A robot joint's frameless motor needs a shell that holds its stator and links the flanges in front and behind. Measured from the front flange's seat, the stator's 25 mm stack starts at 10 mm; it is 115 mm across, and its windings overhang 6.5 mm at each end, up to 111 mm across. The front flange has a spigot of 111.97 mm, 2 mm high, and a 3 mm clocking pin, which stands out 4 mm, at 59.5 mm radius, 0°. The rear flange seats at 45.5 mm with a pilot of 115.02 mm, 1.5 mm deep. Four long M3 screws clamp both flanges at 60.25 mm radius (30°, 150°, 210°, 330°), and four M3 studs enter 6 mm from behind on that circle (60°, 120°, 240°, 300°). Everything must slide through a 127 mm bore. The stator reacts with 5.1 N m and sheds its heat here. Yearly need: 2,000.

Heat, alignment and a 127 mm bore shape this shell. I turn it from 6061-T6, which conducts well, with its stator bore and front register cut concentric so that the rotor's air gap stays even.

The stator bore is 115.05 mm, which leaves a thin glue gap. Over the 9,000 mm² of the stack, 5.1 N m shears the bond by only 0.01 MPa. A step at 10 mm stops the stack. In front of it the bore narrows to 112 mm, which fits the flange's spigot and clears the windings by 0.5 mm.

The outside is 126 mm, so the wall is 5.5 mm. It must hold the screws: a 3.2 mm hole in its middle leaves 1.1 mm on each side. Four such holes run right through. The four stud threads are blind, 7.5 mm deep. The pin's hole is 3.2 mm, as the spigot already centres the can and the pin only sets its angle.

The part in FreeCAD (millimetres):

```python
"""Shoulder motor can. z = 0 is the output face of the joint's housing; the front flange's seat, from which the brief measures, lies at z = 63."""

import math
import FreeCAD as App
import Part
from FreeCAD import Vector

LEAD = 0.5  # lead-in chamfer
PIN_PLAY = 0.2
RUN_GAP = 0.5
SPRING_PIN_D, SPRING_PIN_L = 3, 8
FLOOR_T = 12.5
CAN_WALL = 5.5
CAN_PILOT, CAN_ANGLES = 2, (30, 150, 210, 330)  # the motor can stands on a spigot of the front flange; four long screws hold it
BOND = 0.05  # glue gap, on the diameter
WINDING_RIM = 2
POST_ANGLES = (60, 120, 240, 300)
CLOSE_HOLE_D = 3.2
PORT_ANGLE = 0
PITCH = {3: 0.5, 4: 0.7, 5: 0.8, 6: 1, 10: 0.75, 25: 1.5}
UP, DOWN = Vector(0, 0, 1), Vector(0, 0, -1)


class Module:
    """One size of joint. z runs along its axis from the housing's output face to the cap; the side port points along x."""

    def __init__(self, gear_l, web_t, stator_d, stack, winding, winding_room):
        self.stator_d = stator_d
        self.gear_z = RUN_GAP + web_t
        self.can_z = self.gear_z + gear_l
        self.floor_z = self.can_z + FLOOR_T
        self.split_z = self.floor_z - CAN_PILOT  # where the can stands on the front flange
        self.stack_z = self.floor_z + 1.5 + winding
        self.rear_z = self.stack_z + stack + winding + winding_room  # winding_room: from the winding to the can's rim
        self.can_r = stator_d / 2 + CAN_WALL
        self.can_bore_r = stator_d / 2 - WINDING_RIM + 0.5
        self.post_r = self.can_r - CAN_WALL / 2


SHOULDER = Module(gear_l=42, web_t=10, stator_d=115, stack=25, winding=6.5, winding_room=4)


def outline(corners):
    """Corners (r, z) or (r, z, chamfer) of a closed section, as points in the plane XZ."""
    points = []
    for k, (r, z, *edge) in enumerate(corners):
        here = Vector(r, 0, z)
        if edge:
            for i in (k - 1, (k + 1) % len(corners)):
                way = (Vector(corners[i][0], 0, corners[i][1]) - here).normalize()
                points.append(here + way * edge[0])
        else:
            points.append(here)
    return points


def section(corners):
    """The half section of a round piece, in the plane XZ."""
    points = outline(corners)
    return Part.Face(Part.makePolygon(points + points[:1]))


def polar(r, angle, z=0):
    a = math.radians(angle)
    return Vector(r * math.cos(a), r * math.sin(a), z)


def blind_thread(places, m, tap):
    """tap: depth of full thread."""
    holes = []
    for at in places:
        holes.append(Part.makeCylinder((m - PITCH[m]) / 2, tap + 3 * PITCH[m], at, DOWN))
        holes.append(Part.makeCylinder(m / 2, tap, at, DOWN))
    return holes


def post_places(s, z):
    return [polar(s.post_r, angle, z) for angle in POST_ANGLES]


def can_screw_places(s, z):
    return [polar(s.post_r, angle, z) for angle in CAN_ANGLES]


def can_pin_place(s):
    return polar((s.can_bore_r + s.can_r) / 2, PORT_ANGLE, s.split_z)


def can_corners(s):
    stator = s.stator_d / 2 + BOND / 2
    return [(s.can_bore_r, s.split_z, 0.3), (s.can_r, s.split_z, 0.3), (s.can_r, s.rear_z, LEAD), (stator, s.rear_z, 0.3), (stator, s.stack_z), (s.can_bore_r, s.stack_z)]


def can_holes(s):
    standoffs = blind_thread(post_places(s, s.rear_z), 3, 7.5)
    can_screws = [Part.makeCylinder(CLOSE_HOLE_D / 2, s.rear_z - s.split_z, at, DOWN) for at in can_screw_places(s, s.rear_z)]
    can_pin = Part.makeCylinder((SPRING_PIN_D + PIN_PLAY) / 2, SPRING_PIN_L / 2 + 1, can_pin_place(s), UP)
    return standoffs + can_screws + [can_pin]


def make_motor_can(s):
    """The stator is bonded into it. It lifts off with stator, rear flange and brake, and so bares the reducer's screws."""
    can = section(can_corners(s)).revolve(Vector(0, 0, 0), UP, 360)
    return can.cut(can_holes(s))


result = make_motor_can(SHOULDER)
Part.show(result)
```
